This is the upper housing of a table-top spider that leaps on two links. Datum: middle of the base on the table; x right as seen from the front, y rearward, z up; mm.
- Footprint within 100 x 190. A floor plate, 81 x 166, closes it at z 1 to 2.8, with 2.6 tapping screws at (±36, ±78.5), which enter it at z 22.8.
- 3 mm pivot pins along x. At y 8, z 40.1: a link 41.6 wide, its toothed end 6 wide and 12.5 in radius. At y −38, z 78: a link 16 wide. Both swing from 76° back to 12° forward.
- Spring ends push up with 8 N at x ±18.7, y −5.4, z 47.
- A foam pad, 6 thick, takes 20 N rearward at y −36, z 56.
- A gearbox 29.4 high, from y −64 to 28.7, reaches up from the floor plate and hangs by screws at (−22, −27), (−22, 24.3), (17.2, −27), (17.2, 21.5), z 25.2.
- Speaker, 28 across, at (26, 36.5).
- Microphone, 6 across and 2.9 high, at (−31, −43).
- Audio socket with a 6 mm neck and an 8 mm nut, at (33, 62).
- Circuit board, 26 x 64, with its middle at (27.2, −38), z 16.1 to 17.7. It hangs by screws at (18.2, −66) and (34.2, −10).
- The plug of the leads from the spider's head, 4.5 x 9.8, passes the lid at (−29, −25).
- A notch, 5.5 in radius, in the floor plate's right edge at y 13 goes on through the side wall.
- Indoors; 30,000 a year.

Both pivots and the gearbox's screws belong in one piece, so that the gears keep their centres. At 30,000 a year that is an ABS moulding, with 1.8 mm walls and 0.5° of draft. Walls and 0.2 mm of play round the floor make it 85 x 170. The gearbox puts the lid's underside at z 32.2.

The low pivot lies in a housing 46 mm wide, whose roof takes the spring ends. Slots in the lid let the link and its toothed end through. The high pivot needs a tower. Its cheeks are 3 mm thick at the foot and 2.2 mm at the pin, at least 16.4 mm apart. The pad pushes on the tower's rear wall 22 mm above the lid, so two gussets tie that wall to the spring housing.

Pin seats are 2.95 mm for a press fit, and four slides form them. Ribs under the housing's roof hold the wide link in line until its pin is in. Screw bosses are 5.2 mm with 2 mm pilot holes. Rows of 2.2 mm holes let the sound out, mainly by the seven of 15 that lie wholly over the speaker's 24 mm cone; the others lie over its rim or beside it.

The model, in CadQuery:

```python
"""Base shell."""

import math
import cadquery as cq

DRAFT = 0.5
SLOPE = math.tan(math.radians(DRAFT))
WALL, SEAT_L = 1.8, 2.2
PILOT_D = 2
BOSS_D = 5.2
BASE_W, BASE_L, BASE_H, BASE_R, BASE_EDGE = 85, 170, 34, 2.5, 1.2
PAD_T = 1
FLOOR_Z, LID_Z = PAD_T + WALL, BASE_H - WALL  # the room inside lies between these
BASE_SCREWS = [(x, y) for x in (36, -36) for y in (78.5, -78.5)]
WELL_Z = 21
NOTCH_Y, NOTCH_R = 13, 5.5
HOLE_D, HOLE_PITCH = 2.2, 7
GRILLE = [(20.2, 24.5, 4), (26.2, 21, 4), (32.2, 17.5, 3), (38.2, 14, 4)]  # x, first y and count of each row
SPEAKER_AT, MIC_AT, JACK_AT = (26, 36.5), (-31, -43), (33, 62)
JACK_WELL_D, JACK_WELL_Z, JACK_PANEL = 13, 31, 1.5  # the well takes a socket wrench for the 8 mm nut
HARNESS_AT, PLUG_WAY = (-29, -25), (5.4, 10.6)  # a slot that the head's plug passes
STROKE = 70
OVERTRAVEL = 6
OVERSHOOT = 12
A1, A4 = (8, 40.1), (-38, 78)
LINK_T = 10
SADDLE_PLAY = 0.2
SADDLE_T = 1.4
TAIL_BACK = 2
PIN_TIGHT = 2.95
LEAD_IN = 0.4
TOWER_W, TOWER_Y, TOWER_TOP, TOWER_SILL, TOWER_GAP = 22.4, (-46, -28), 85, 46, 16.4
TOWER_BLEND = [(1.8, 0), (0.45, 0.75), (-0.35, 2.4)]  # round its foot: how far out, how high
GUSSET_X, GUSSET_T, GUSSET_TOP = 4.5, 1.4, 62  # two gussets tie the tower to the spring housing
STOP_T = 6
STOP_Z = 56
HOUSING_X = (13, 23)
HOUSING = [(-13, BASE_H), (-11.5, 45.4), (-8, 48.8), (13, 48.8), (18.5, 43.4), (19.5, BASE_H)]  # (y, z)
HOUSING_ROOM = [(-11.4, LID_Z), (-9.8, 44.6), (-7.3, 47), (12.3, 47), (16.8, 42.6), (17.9, LID_Z)]
SHROUD_Y = A1[0] - LINK_T / 2 / math.cos(math.radians(OVERSHOOT)) - (HOUSING[2][1] - A1[1]) * math.tan(math.radians(OVERSHOOT))  # up to here the housing covers the gears
SLOT_Y, SECTOR_SLOT = 14.4, (7.6, 19.8)  # the rear end of the link's slot; width and rear end of the sector's
REST_X, REST_Y = 5.5, (21, 28)  # two ribs that the drive link lands on when a hand presses the spider down
ARBOR_D = 7.5
ARBOR_SADDLE_X = 19.7
OUTPUT_AT = (A1[0], (FLOOR_Z + LID_Z) / 2)
MODULE = 0.5
PINION_TEETH = 10
WHEEL_TEETH = 50
CENTRES = MODULE * (PINION_TEETH + WHEEL_TEETH) / 2  # between the gearbox's shafts
STAGES = 4
MOTOR_X = -STAGES * CENTRES
BOX_X = (MOTOR_X - 12, 20.7)
EARS, EAR_Z = [(-22, -27), (-22, 24.3), (17.2, -27), (17.2, 21.5)], LID_Z - 7  # (x, y) on the base, and the height of their seats
BOX_GUIDES, BOX_GUIDE = (-12, 7), (1.2, 5, 6)  # ribs under the lid at both ends of the gearbox: x; thickness, length, height
BOARD_AT = (27.2, -38)
BOARD_T = 1.6
BOARD_Z = 16.1
BOARD_SCREWS, BOARD_POSTS = [(-9, -28), (7, 28)], [(7.5, -23.3), (-9, 24)]
SPEAKER_D = 28
SPEAKER_RIM = 2
MIC_D = 6
MIC_H = 2.9
JACK_NECK_D = 6


def polar(r, angle):
    return r * math.cos(math.radians(angle)), r * math.sin(math.radians(angle))


def boss(at, d, z0, z1):
    """A round, drafted boss that stands on z0 and is d across at its tip z1."""
    high = abs(z1 - z0)
    return cq.Solid.makeCone(d / 2 + SLOPE * high, d / 2, high, cq.Vector(*at, z0), cq.Vector(0, 0, z1 - z0))


def bore(at, d, z0, z1, lead_in=0.0):
    """A hole from its mouth z0 to z1. A deep one is drafted as far as a plain seat at its far end."""
    way, deep = (1 if z1 > z0 else -1), abs(z1 - z0)
    drafted = deep - SEAT_L if deep > SEAT_L + 1.2 else 0
    mouth = d / 2 + SLOPE * drafted
    profile = [(0, 0), (mouth + lead_in, 0)]  # (radius, depth)
    if lead_in:
        depth = lead_in / (1 - SLOPE) if drafted else lead_in
        profile.append((mouth + lead_in - depth, depth))
    if drafted:
        profile.append((d / 2, drafted))
    profile += [(d / 2, deep), (0, deep)]
    return (
        cq.Workplane("XZ", origin=(*at, z0))
        .polyline([(r, way * depth) for r, depth in profile])
        .close()
        .revolve(360, (0, 0, 0), (0, 1, 0))
    )


def rib(xs, ys, z0, z1):
    """A drafted block that stands on z0, where it spans xs and ys, and narrows toward z1."""
    (x0, x1), (y0, y1) = sorted(xs), sorted(ys)
    rings = [
        cq.Wire.makePolygon(
            [cq.Vector(*p) for p in ((x0 + e, y0 + e, z), (x1 - e, y0 + e, z), (x1 - e, y1 - e, z), (x0 + e, y1 - e, z))],
            close=True,
        )
        for z, e in ((z0, 0), (z1, SLOPE * abs(z1 - z0)))
    ]
    return cq.Solid.makeLoft(rings, True)


def span(middle, size):
    return middle - size / 2, middle + size / 2


def side_shape(profile, half, z):
    """A (y, z) profile between two drafted sides, which lie half from the middle at height z."""
    low, high = min(p[1] for p in profile) - 1, max(p[1] for p in profile) + 1
    sides = [(s * (half + SLOPE * (z - h)), h) for s, h in ((-1, low), (1, low), (1, high), (-1, high))]
    between = cq.Workplane("XZ").polyline(sides).close().extrude(BASE_L, both=True)
    return cq.Workplane("YZ").polyline(profile).close().extrude(half + 2, both=True).intersect(between)


def cross_hole(at, half, beyond=1):
    """The seats of a pivot pin in two cheeks, whose outer faces lie half from the middle. The pin enters at -x, by a lead-in."""
    r, inward = PIN_TIGHT / 2, cq.Vector(-1, 0, 0)
    cone = cq.Solid.makeCone(r - 0.1, r + LEAD_IN + 0.1, LEAD_IN + 0.2, cq.Vector(-(half - LEAD_IN - 0.1), *at), inward)
    mouth = cq.Solid.makeCylinder(r + LEAD_IN + 0.1, beyond, cq.Vector(-(half + 0.1), *at), inward)
    return cq.Workplane("YZ", origin=(0, *at)).circle(r).extrude(half + beyond, both=True).union(cone).union(mouth)


def saddles(at, d, xs, roof):
    """Two seats, each of two ribs that hang from a roof. A link's round ends lie in them until its pin is in, and then turn clear of them."""
    ribs = [
        rib([side * x for x in xs], span(at[0] + way * (d / 2 - 0.8), SADDLE_T), roof, at[1] + d / 2 - 1.2)
        for side in (1, -1)
        for way in (1, -1)
    ]
    link = cq.Workplane("YZ", origin=(0, *at)).circle(d / 2 + SADDLE_PLAY).extrude(BASE_W / 2, both=True)
    return cq.Workplane(obj=cq.Compound.makeCompound(ribs)).cut(link)


def fin(profile, x, thick, z):
    """A drafted rib with a (y, z) profile, which stands at x and is so thick at height z."""
    return side_shape(profile, thick / 2, z).translate((x, 0, 0))


def link_gap():
    """The drive link's way through the spring housing, which opens upward and to the rear."""
    return rib(span(0, 2 * (HOUSING_X[0] + SLOPE * 20)), (SHROUD_Y, BASE_L / 4), LID_Z + 20, LID_Z)


def drafted_block(width, length, r, z0, z1):
    """A block with rounded corners that stands on z0 and narrows toward z1."""
    outline = cq.Sketch().rect(width, length).vertices().fillet(r)
    return cq.Workplane(origin=(0, 0, z0)).placeSketch(outline).extrude(z1 - z0, taper=DRAFT)


def shell_room():
    """All that is hollow under the lid."""
    speaker = cq.Workplane(origin=(*SPEAKER_AT, LID_Z)).circle(SPEAKER_D / 2 - SPEAKER_RIM).extrude(0.5)  # frees the cone
    notch = cq.Workplane("YZ", origin=(BASE_W / 2, NOTCH_Y, PAD_T)).circle(NOTCH_R).extrude(2 * WALL, both=True)
    return (
        side_shape(HOUSING_ROOM, HOUSING_X[1] - WALL, BASE_H)
        .cut(link_gap())
        .union(drafted_block(BASE_W - 2 * WALL, BASE_L - 2 * WALL, BASE_R - 1.5, PAD_T, LID_Z))
        .union(speaker)
        .union(notch)
    )


def stop_wall():
    """Front face and top of the tower's rear wall, which the guide link lies on at the end of its overtravel."""
    behind, lean = TAIL_BACK + STOP_T, math.radians(90 - STROKE - OVERTRAVEL)
    return A4[0] + behind - SLOPE * (STOP_Z - BASE_H), A4[1] + (behind + SLOPE * (A4[1] - STOP_Z)) * math.tan(lean) - LINK_T / 2 / math.cos(lean)


SHELL_PINS = [(A1, HOUSING_X[1] - SLOPE * (A1[1] - BASE_H)), (A4, TOWER_W / 2 - SLOPE * (A4[1] - BASE_H))]  # pivot, and half the width there


def on_board(at):
    return BOARD_AT[0] + at[0], BOARD_AT[1] + at[1]


def make_base_shell():
    front, rear = TOWER_Y
    wall_y, wall_top = stop_wall()
    shell = (
        drafted_block(BASE_W, BASE_L, BASE_R, PAD_T, BASE_H)
        .faces(">Z")
        .edges()
        .fillet(BASE_EDGE)
        .union(side_shape(HOUSING, HOUSING_X[1], BASE_H).cut(link_gap()))
        .cut(shell_room())
        .cut(rib(span(0, 2 * HOUSING_X[0] + 0.6), (SHROUD_Y - 1, SLOT_Y), BASE_H, LID_Z))
        .cut(rib(span(0, SECTOR_SLOT[0]), (A1[0], SECTOR_SLOT[1]), BASE_H, LID_Z))
        .union(saddles(A1, ARBOR_D, (ARBOR_SADDLE_X, HOUSING_X[1] - 1), HOUSING_ROOM[2][1] + 0.3))
    )

    # Tower: two cheeks, a low sill in front and the stop wall behind
    tower = [(front, BASE_H), (rear, BASE_H), (rear - 0.5, TOWER_TOP - 6), (rear - 5.5, TOWER_TOP), (front + 4.5, TOWER_TOP), (front + 0.5, TOWER_TOP - 4)]
    lead_in = (  # lead-in for the guide link
        cq.Workplane("XZ", origin=(0, rear, 0))
        .polyline([(s * (TOWER_GAP / 2 + x), TOWER_TOP + z) for s, x, z in ((-1, 0, -2), (1, 0, -2), (1, 1.2, 0), (-1, 1.2, 0))])
        .close()
        .extrude(rear - front)
    )
    cheeks = (
        side_shape(tower, TOWER_W / 2, BASE_H)
        .cut(rib(span(0, TOWER_GAP + 2 * SLOPE * (TOWER_TOP - BASE_H)), (front - 2, rear + 2), TOWER_TOP, BASE_H))
        .cut(lead_in)
    )
    rings = [
        cq.Workplane(origin=(0, (front + rear) / 2, BASE_H + high)).rect(TOWER_W + 2 * out, rear - front + 2 * out).val()
        for out, high in TOWER_BLEND
    ]
    blend = cq.Workplane(obj=cq.Solid.makeLoft(rings)).cut(
        rib(span(0, TOWER_GAP + 1), (front + 1, wall_y + 1), BASE_H + 3, BASE_H)
    )
    shell = (
        shell.union(cheeks)
        .union(blend)
        .union(rib(span(0, TOWER_W - 2), (front + 0.3, front + 0.3 + WALL), BASE_H, TOWER_SILL))
        .union(rib(span(0, TOWER_W - 2), (wall_y, wall_y + 2), BASE_H, wall_top))
    )
    lean = math.radians(90 - STROKE - OVERTRAVEL)
    gusset = [(wall_y + 1, BASE_H), (HOUSING[0][0] + 0.8, BASE_H), (HOUSING[1][0] + 0.5, HOUSING[1][1]), (wall_y + 1, GUSSET_TOP)]
    rest = [(y, A1[1] + (y - A1[0]) * math.tan(lean) - LINK_T / 2 / math.cos(lean)) for y in REST_Y]
    for side in (1, -1):
        shell = shell.union(fin(gusset, side * GUSSET_X, GUSSET_T, BASE_H))
        shell = shell.union(fin([(REST_Y[0] - 0.2, BASE_H), *rest, (REST_Y[1] + 0.2, BASE_H)], side * REST_X, GUSSET_T, BASE_H))
    for pivot, half in SHELL_PINS:
        shell = shell.cut(cross_hole(pivot, half))

    # Under the lid: screw bosses for floor, gearbox and board, and seats for speaker, microphone and socket
    for places, z in ((BASE_SCREWS, WELL_Z + WALL), (EARS, EAR_Z), (map(on_board, BOARD_SCREWS), BOARD_Z + BOARD_T)):
        for at in places:
            shell = shell.union(boss(at, BOSS_D, LID_Z, z)).cut(bore(at, PILOT_D, z, LID_Z, 0.3))
    for at in BOARD_POSTS:
        shell = shell.union(boss(on_board(at), 2.2, LID_Z, BOARD_Z + BOARD_T))
    thick, long, high = BOX_GUIDE
    for end, way in zip(BOX_X, (-1, 1)):
        guide = [(OUTPUT_AT[0] + end + way * y, down) for y, down in ((0.05, 0), (0.1, high - 1.5), (0.9, high), (2, high), (long, 0))]
        hanging = side_shape(guide, thick / 2, 0).rotate((0, 0, 0), (0, 1, 0), 180)
        for x in BOX_GUIDES:
            shell = shell.union(hanging.translate((x, 0, LID_Z)))
    for angle in (60, 150, 290):
        x, y = polar(SPEAKER_D / 2 + 1.1, angle)
        shell = shell.union(boss((SPEAKER_AT[0] + x, SPEAKER_AT[1] + y), 2, LID_Z, LID_Z - 2.5))
    shell = (
        shell.union(boss(MIC_AT, MIC_D + 2.4, LID_Z, LID_Z - MIC_H))
        .cut(bore(MIC_AT, MIC_D + 0.1, LID_Z - MIC_H, LID_Z))
        .union(boss(JACK_AT, JACK_WELL_D + 2.4, LID_Z, JACK_WELL_Z - JACK_PANEL))
        .cut(boss(JACK_AT, JACK_WELL_D, BASE_H, JACK_WELL_Z))
        .cut(bore(JACK_AT, JACK_NECK_D + 0.2, JACK_WELL_Z, JACK_WELL_Z - JACK_PANEL))
    )

    holes = [(x, y + k * HOLE_PITCH) for x, y, count in GRILLE for k in range(count)] + [MIC_AT]
    for k in range(6):
        x, y = polar(HOLE_PITCH, 60 * k)
        holes.append((MIC_AT[0] + x, MIC_AT[1] + y))
    grille = cq.Workplane(origin=(0, 0, BASE_H)).pushPoints(holes).circle(HOLE_D / 2).extrude(-WALL)
    harness = cq.Workplane(origin=(*HARNESS_AT, BASE_H)).rect(*PLUG_WAY).extrude(-WALL).edges("|Z").fillet(0.5)
    return shell.cut(grille).cut(harness)


result = make_base_shell()
```
